A plain bearing for the lid hinge of an outdoor delivery robot. There is one at each side, 40 a year.

Datum: the outer face of the side plate; positive is outward.

- Side plate: 2 mm aluminium with a reamed 14 mm hole. The bearing goes in from outside and must stay put.
- Shaft: a 7.94 mm stainless journal that runs from −12 to 5 mm. Further in, the shaft is a 10 mm hexagon; it goes in through the plate's hole before the bearings.
- Lid arm: its outer face turns at −12 mm. The two bearings should also centre the lid sideways, with about 0.2 mm of float at each.
- A retaining clip sits on the shaft from 2.15 mm outward.
- Load up to 220 N, if something is caught 50 mm from the hinge line.
- Swings 80° a few dozen times a day, wet and dusty, without greasing.

Two millimetres of sheet is too short a bearing, and the lid arm runs 10 mm inside it. One longer sleeve solves both: it runs from −11.8 to 2 mm, carries the journal along its length, and stops 0.2 mm short of the arm as a side guide.

Acetal runs dry on stainless steel, doesn't rust and takes up little water. The pressure is only 220 / (8 × 13.8) = 2 MPa.

The outside is 14.08 mm, which gives 0.08 mm of press in the reamed hole, and a chamfer at the inner end starts it. A flange 17.5 mm across and 2 mm thick stops it against the plate and ends 0.15 mm short of the clip. The bore is 8 mm, 0.06 mm over the journal. Pressing can close most of that at the plate, and no reamer gets in once the bearing sits over the journal. So each one is first pressed into a loose 2 mm plate with the same reamed hole, tried there on a 7.94 mm pin, and reamed if it binds. Turning from bar suits so small a round piece, and a mould would never pay.

CAD program (build123d, mm):

```python
"""Hinge bush."""

from build123d import *

LEAD = 0.5  # lead-in chamfer
SHEET = 2
SIDE_Y = 150
SIDE_OUT = SIDE_Y + SHEET
HINGE_JOURNAL = 8
HINGE_BUSH_D = 14
HINGE_FLOAT = 0.2
BUSH_PRESS = 0.08
LID_ARM_Y = 136
LID_ARM_T = 4


def steps(start, *lands, lead=(0, 0)):
    """Points (r, z) of a stepped shaft or bore from lands (diameter, up to z); lead chamfers its ends, negative in a bore."""
    points = []
    for d, end in lands:
        points += [(d / 2, start), (d / 2, end)]
        start = end
    (r0, z0), (r1, z1) = points[0], points[-1]
    first = [(r0 - lead[0], z0), (r0, z0 + abs(lead[0]))] if lead[0] else [points[0]]
    last = [(r1, z1 - abs(lead[1])), (r1 - lead[1], z1)] if lead[1] else [points[-1]]
    return first + points[1:-1] + last


def hinge_bush_section():
    """Pressed into the side frame; it reaches in to the lid's arm, and so centres the lid between the side panels."""
    start = LID_ARM_Y + LID_ARM_T + HINGE_FLOAT - SIDE_OUT
    return steps(start, (HINGE_BUSH_D + BUSH_PRESS, 0), (17.5, 2), lead=(LEAD, 0)), steps(start, (HINGE_JOURNAL, 2), lead=(-0.3, 0))


section = hinge_bush_section()

outside, bore = section
with BuildPart() as part:
    with BuildSketch(Plane.XZ):
        Polygon(*outside, *(bore or [(0, outside[0][1]), (0, outside[-1][1])])[::-1], align=None)
    revolve(axis=Axis.Z)

result = part.part
```
